Coordinates are y forward and z up from the drive axis, in mm.

- Job: inboard wall of a crawler's track frame. 1,000 a year; mud.
- Drive bearing: four M10 on a 70 square about the origin, flange 95 square. A 35 shaft collar passes through.
- Roller axles, 16 diameter: y 175, 375, 575, 775 at z −139; y 380 at z 27. Wheels arrive complete on their axles, after welding.
- Idler axle (y 819) and guide pin (y 710), both 16 diameter at z 0, travel 60 back and 15 forward.
- Welded neighbours: beam, y 97 to 790, z −83 to −43; its end cap, y 92 to 97, up to z −5; closed 60 × 40 tubes centred at y 127 and 742, z −63; thrust block, y 550 to 565, z −43 to 24; shelf, y 25 to 97, z −82 to −72.
- Track's inner face: 77 from the drive axis and from the idler at y 819; z −189 below. Its guide horns stand 19 further in. The track is fitted from outboard, with the idler right back, and the horns must then pass sideways over the outboard wall, which has the same nose as this one; they stop 16 short of this one.
- Loads: 5.2 kN at the drive bearing's centre, 16 inboard of its mounting face; 800 N per roller axle end.

Every interface lies in one plane, so this is a flat 5 mm plate, laser cut, and it serves either side of the chassis. The drive bearing's load bends it with 5,200 × (0.016 + 0.0025) = 96 N m, so I use S355. An axle end presses on its slot with 800 / (5 × 16) = 10 MPa.

All axle slots are 17 mm wide. The four lower ones open downward, and the chassis' weight seats them on the axles. The top one opens upward, so the track's weight does the same. Lobes reach 24 mm below the lower axles and stay 26 mm above the track.

The idler's slot opens at the front, and its rear end stops the idler 60 mm back. The guide pin's slot is closed, and its front end stops the forward travel at 15 mm.

A 42 mm hole clears the shaft's collar. Two 6 mm holes open into the closed tubes, to vent them. Alone they would vent nothing, because the beam's wall covers them on the other face. So I ask the beam's designer for a 6 mm hole in that wall in line with each, drilled through this plate once the beam is welded on, and before the tubes are. The air then leaves through the beam, which is open at its front end.

The model, in CadQuery:

```python
"""Inner side plate, drawn flat: x here is the brief's y (forward), and y is its z (up). The origin is on the drive axis."""

import math
import cadquery as cq

CLEAR = {3: 3.2, 4: 4.5, 5: 5.5, 6: 6.6, 8: 9, 10: 11}  # holes for screws
ROLLER_Z = -139
ROLLER_YS = [175 + 200 * k for k in range(4)]
CARRIER_Y = 380  # the top roller
CROSS_TUBE_YS = (127, 742)
TAKE_UP = (-60, 15)  # the idler's travel; right back, the track's horns pass over idler, rollers and outboard side plate
PITCH = 60
LINKS = 38
TRACK_INSIDE = -9
TEETH = 9
PITCH_R = TEETH * PITCH / (2 * math.pi)
ROLLER_R = 50
AXLE_THREAD = 16
PIN_D = 16
CARRIER_Z = round(PITCH_R) + TRACK_INSIDE - ROLLER_R
PLATE = 5
TUBE_H = 40
CROSS_TUBE_W = 60
BEAM_TOP = -43
BEAM_Z = BEAM_TOP - TUBE_H / 2
BEAM_FROM = CROSS_TUBE_YS[0] - CROSS_TUBE_W / 2
CHEEK_Z = 36
BULKHEAD_Y = 550
GUIDE_PIN_Y = 710
NOSE_Y, NOSE_Z, NOSE_L = 845, 20, 45  # tapered like the outboard plate's, which the horns must pass
PIN_SLOT_Y = 574
LOBE_HALF, LOBE_DROP, SLOT_PLAY = 30, 24, 1
WING_YS = (-15, 25)  # where the shelf widens to meet the side plate
UNIT_A = 95  # side of the flange
UNIT_E = 70  # bolt spacing


def track_runs(idler_y):
    """Straights and arcs of the cord line from the sprocket's top forward: (length, start, heading, radius or None)."""
    bend = ROLLER_R - TRACK_INSIDE
    wheels = [(0, 0, PITCH_R), (idler_y, 0, PITCH_R), (ROLLER_YS[-1], ROLLER_Z, bend), (ROLLER_YS[0], ROLLER_Z, bend)]
    pairs = list(zip(wheels, wheels[1:] + wheels[:1]))
    headings = [math.atan2(b[1] - a[1], b[0] - a[0]) + math.asin((b[2] - a[2]) / math.dist(a[:2], b[:2])) for a, b in pairs]
    runs = []
    for (a, b), heading, then in zip(pairs, headings, headings[1:] + headings[:1]):
        leave, meet = [(w[0] - w[2] * math.sin(heading), w[1] + w[2] * math.cos(heading)) for w in (a, b)]
        runs += [(math.dist(leave, meet), leave, heading, None), (b[2] * ((heading - then) % math.tau), meet, heading, b[2])]
    return runs


def tight_idler():
    """Where the idler stands when the track is tight."""
    y = ROLLER_YS[-1] + 50
    for _ in range(20):
        y += (LINKS * PITCH - sum(run[0] for run in track_runs(y))) / 2
    return y


IDLER_Y = tight_idler()

under, foot, seat = BEAM_TOP - TUBE_H - 5, ROLLER_Z - LOBE_DROP, UNIT_A / 2 + 3
lower = [p for y in ROLLER_YS for p in ((y - LOBE_HALF - 22, under), (y - LOBE_HALF, foot), (y + LOBE_HALF, foot), (y + LOBE_HALF + 22, under))]
upper = [(NOSE_Y, -NOSE_Z), (NOSE_Y, NOSE_Z), (NOSE_Y - NOSE_L, CHEEK_Z), (BULKHEAD_Y, CHEEK_Z), (BULKHEAD_Y, BEAM_TOP),
         (CARRIER_Y + 40, BEAM_TOP), (CARRIER_Y + 26, CARRIER_Z + 18), (CARRIER_Y - 26, CARRIER_Z + 18), (CARRIER_Y - 40, BEAM_TOP)]
rear = [(BEAM_FROM + 60, BEAM_TOP), (seat, seat), (-seat, seat), (-seat, -seat), (WING_YS[1] - 5, under)]
pin_slot_to = GUIDE_PIN_Y + TAKE_UP[1] + PIN_D / 2
idler_slot_from = IDLER_Y + TAKE_UP[0] - AXLE_THREAD / 2
idler_slot_l = 2 * (NOSE_Y - GUIDE_PIN_Y)

plate = (
    cq.Workplane("XY")
    .polyline(lower[:-1] + upper + rear)
    .close()
    .extrude(PLATE)
    .edges("|Z")
    .fillet(10)
    # the axles drop in, and seat on the slots' ends
    .pushPoints([(y, ROLLER_Z - 30) for y in ROLLER_YS] + [(CARRIER_Y, CARRIER_Z + 30)])
    .slot2D(60 + AXLE_THREAD, AXLE_THREAD + SLOT_PLAY, 90)
    .cutBlind(PLATE)
    # its end stops the idler going back
    .pushPoints([(idler_slot_from + idler_slot_l / 2, 0)])
    .slot2D(idler_slot_l, AXLE_THREAD + SLOT_PLAY)
    .cutBlind(PLATE)
    # it guides the pin, stops it going forward, and lets dirt out
    .pushPoints([((PIN_SLOT_Y + pin_slot_to) / 2, 0)])
    .slot2D(pin_slot_to - PIN_SLOT_Y, PIN_D + SLOT_PLAY)
    .cutBlind(PLATE)
    .pushPoints([(0, 0)])
    .circle(21)
    .cutBlind(PLATE)
    .rarray(UNIT_E, UNIT_E, 2, 2)
    .circle(CLEAR[10] / 2)
    .cutBlind(PLATE)
    # vents for the cross tubes; the beam's wall is drilled through them
    .pushPoints([(y, BEAM_Z) for y in CROSS_TUBE_YS])
    .circle(3)
    .cutBlind(PLATE)
)

result = plate
```
